A pool cleaner needs something that lets suction hold it on floors and walls, yet never seals the pump off. Heights are from the floor.

- It turns freely on a foot, in a groove 96 mm across between 11.5 and 17.5 mm high. The lip under the groove is 107 mm across; the flange above it is 132 mm.
- Water enters the foot at a radius of 51 mm, below a height of 12 mm: 6 m³/h in all, with leaves.
- The body above is a dome 186 mm across, no lower than 26 mm.
- It must hold an underwater weight of about 1.3 N on a wall, and follow curved floors.
- The carton is 450 mm wide.
- Vinyl liners must not be scratched.
- The owner changes it by hand, without tools.

We need 30,000 a year.

Curved floors and liners call for a soft part: TPU of 80 Shore A, injection moulded. A film gate all round the hub's bore leaves no weld line in the hub.

The web is 3 mm thick, slopes at 4° and is 344 mm across, so each 0.1 kPa beneath it gives 9 N of grip. With 36 rounded teeth the disc reaches 400 mm and fits the carton. Each tooth has an upright fin, whose tip is 22 mm above the floor, and a ridge that runs inward, cored out below.

The hub is a thick ring with a 98 mm bore, 5 mm high, so it has 1 mm of play each way in the groove. It stretches by 9% over the foot's lip.

To keep the water flowing, twelve skids stand under the web and land before suction can flatten it. They hold it nearly 7 mm up at a radius of 88 mm. Twelve large holes lie between them, and 48 short slits further out.

CAD program (build123d, mm):

```python
"""Disc. A soft shallow cone that suction holds on the floor; its hub turns in the foot pad's groove."""

import math
from build123d import *

DISC_R, DISC_T, DISC_CONE, DISC_WEB_R = 200, 3, 4, 172
STEP_R, STEP_H, STEP_RAMP = 99, 0.8, 3
HUB_BORE_R, HUB_R, HUB_Z, HUB_H = 49, 55, 11.5, 5
TEETH, TOOTH_ROOT_W, TOOTH_TIP_W, TOOTH_TIP_R, NOTCH_R = 36, 26, 14.5, 8.5, 1.5
HORN = [(2.5, 189.5, 20, 8), (11, 191.8, 14.5, 6.2), (18, 193.3, 10.6, 5), (21, 193.9, 7, 3.6), (22.2, 194.2, 2.6, 1.6)]  # z, radius, length, width
RIDGE = [(153, 1.2, 5), (190, 10.5, 11)]  # radius, height over the web's middle, width
RIDGE_POCKET = [(-1, 180, 34, 6), (8.5, 189, 10, 2)]  # cores each ridge out from below
RELIEF_HOLES = 12  # drops and diamonds in turn
DROP = [(73, 1.5), (88, 4.5)]  # radius on the disc and rounding, of its point and of its round end
DIAMOND_R, DIAMOND_L, DIAMOND_W, DIAMOND_CORNER = 81, 21, 13, 1
SLITS = [(119, 0, 6, 4, 0), (119, 15, 8, 3.5, 90), (140, -6, 8, 4, 0), (140, 6, 8, 4, 0)]  # by each relief hole: radius, angle, length, width, turn
SKID_R, SKID_L, SKID_W, SKID_Z, SKID_ROOT_R, SKID_ROOT_L, SKID_ROOT_W = 88, 32, 2.4, 1.5, 86, 52, 3


def slope(degrees):
    return math.tan(math.radians(degrees))


def profile(*corners):
    """A section of (radius, height) corners, to be revolved about z."""
    with BuildSketch(Plane.XZ) as section:
        with BuildLine():
            Polyline(*corners, close=True)
        make_face()
    return section.sketch


def disc_underside(radius):
    """A shallow cone, which rises more steeply from the step to the hub."""
    step = STEP_R + STEP_RAMP
    if radius >= step:
        return (DISC_R - radius) * slope(DISC_CONE)
    return HUB_Z + (disc_underside(step) - HUB_Z) * (radius - HUB_R) / (step - HUB_R)


def disc_holes():
    """Drops and diamonds round the foot, and two rings of short slits."""
    step = 360 / RELIEF_HOLES
    with BuildSketch() as drop:
        with BuildLine():
            (point, small), (end, large) = DROP
            flank = math.degrees(math.acos((large - small) / (end - point)))
            tip, back = CenterArc((point, 0), small, 180 - flank, 2 * flank), CenterArc((end, 0), large, flank - 180, 360 - 2 * flank)
            Line(tip @ 1, back @ 0)
            Line(back @ 1, tip @ 0)
        make_face()
    with BuildSketch() as diamond:
        Polygon((DIAMOND_R - DIAMOND_L / 2, 0), (DIAMOND_R, -DIAMOND_W / 2), (DIAMOND_R + DIAMOND_L / 2, 0), (DIAMOND_R, DIAMOND_W / 2), align=None)
        fillet(diamond.vertices(), DIAMOND_CORNER)
    with BuildSketch() as holes:
        for shape, angle in ((drop, 0), (diamond, step)):
            with PolarLocations(0, RELIEF_HOLES // 2, angle):
                add(shape.sketch)
        for radius, angle, length, width, turn in SLITS:
            with PolarLocations(radius, RELIEF_HOLES, angle):
                SlotOverall(length, width, rotation=turn)
    return holes.sketch


def disc_skids():
    """Short keels under the web, ramped at both ends"""
    root = Pos(SKID_ROOT_R, 0, disc_underside(SKID_ROOT_R) + DISC_T / 2)
    tilt = math.degrees(math.atan((HUB_Z - disc_underside(SKID_ROOT_R)) / (SKID_ROOT_R - HUB_R)))
    with BuildPart() as skid:
        with BuildSketch(Plane(Pos(SKID_R, 0, SKID_Z))):
            SlotOverall(SKID_L, SKID_W)
        with BuildSketch(Plane(root * Rot(Y=tilt))):
            SlotOverall(SKID_ROOT_L, SKID_ROOT_W)
        loft()
    return [place * skid.part for place in PolarLocations(0, RELIEF_HOLES, 180 / RELIEF_HOLES)]


def disc_plan():
    with BuildSketch() as tooth:
        with BuildLine():
            root = DISC_WEB_R - 1
            Polyline((root - 4, -TOOTH_ROOT_W / 2), (root, -TOOTH_ROOT_W / 2), (DISC_R, -TOOTH_TIP_W / 2), (DISC_R, TOOTH_TIP_W / 2),
                     (root, TOOTH_ROOT_W / 2), (root - 4, TOOTH_ROOT_W / 2), close=True)
        make_face()
        fillet(tooth.vertices().group_by(Axis.X)[-1], TOOTH_TIP_R)
    with BuildSketch() as plan:
        Circle(DISC_WEB_R)
        with PolarLocations(0, TEETH):
            add(tooth.sketch)
        fillet([corner for corner in plan.vertices() if Vector(corner).length < DISC_WEB_R + 0.1], NOTCH_R)
    return plan.sketch


def oval_stack(rows):
    """A loft through level ovals (z, radius, length, width) on a tooth's middle line."""
    with BuildPart() as body:
        for z, radius, length, width in rows:
            with BuildSketch(Plane.XY.offset(z)):
                with Locations((radius, 0)):
                    Ellipse(length / 2, width / 2, rotation=180)
        loft()
    return body.part


def disc_fin():
    """An upright horn at the tooth's tip, and the ridge that runs inward from it."""
    with BuildPart() as fin_body:
        add(oval_stack(HORN))
        for radius, height, width in RIDGE:
            with BuildSketch(Plane.YZ.offset(radius)):
                with BuildLine():
                    base = disc_underside(radius) + DISC_T / 2
                    arch = Bezier((-width / 2, base), (-width / 5, base + height * 4 / 3), (width / 5, base + height * 4 / 3), (width / 2, base))
                    Line(arch @ 1, arch @ 0)
                make_face()
        loft()
    return fin_body.part


rim, step, hub_top = DISC_R + 5, STEP_R + STEP_RAMP, HUB_Z + HUB_H
with BuildPart() as disc:
    revolve(profile((HUB_BORE_R, HUB_Z + 1), (HUB_BORE_R + 1, HUB_Z), (HUB_R, HUB_Z), (step, disc_underside(step)),
                    (rim, disc_underside(rim)), (rim, disc_underside(rim) + DISC_T), (step, disc_underside(step) + DISC_T),
                    (STEP_R, disc_underside(STEP_R) + DISC_T + STEP_H), (HUB_R + 4, disc_underside(HUB_R + 4) + DISC_T + STEP_H),
                    (HUB_R - 1, hub_top), (HUB_BORE_R + 1, hub_top), (HUB_BORE_R, hub_top - 1)), Axis.Z)
    extrude(disc_plan(), amount=2 * hub_top, both=True, mode=Mode.INTERSECT)
    with PolarLocations(0, TEETH):
        add(disc_fin())
        add(oval_stack(RIDGE_POCKET), mode=Mode.SUBTRACT)
    add(disc_skids())
    extrude(disc_holes(), amount=hub_top, dir=(0, 0, 1), mode=Mode.SUBTRACT)

result = disc.part
```
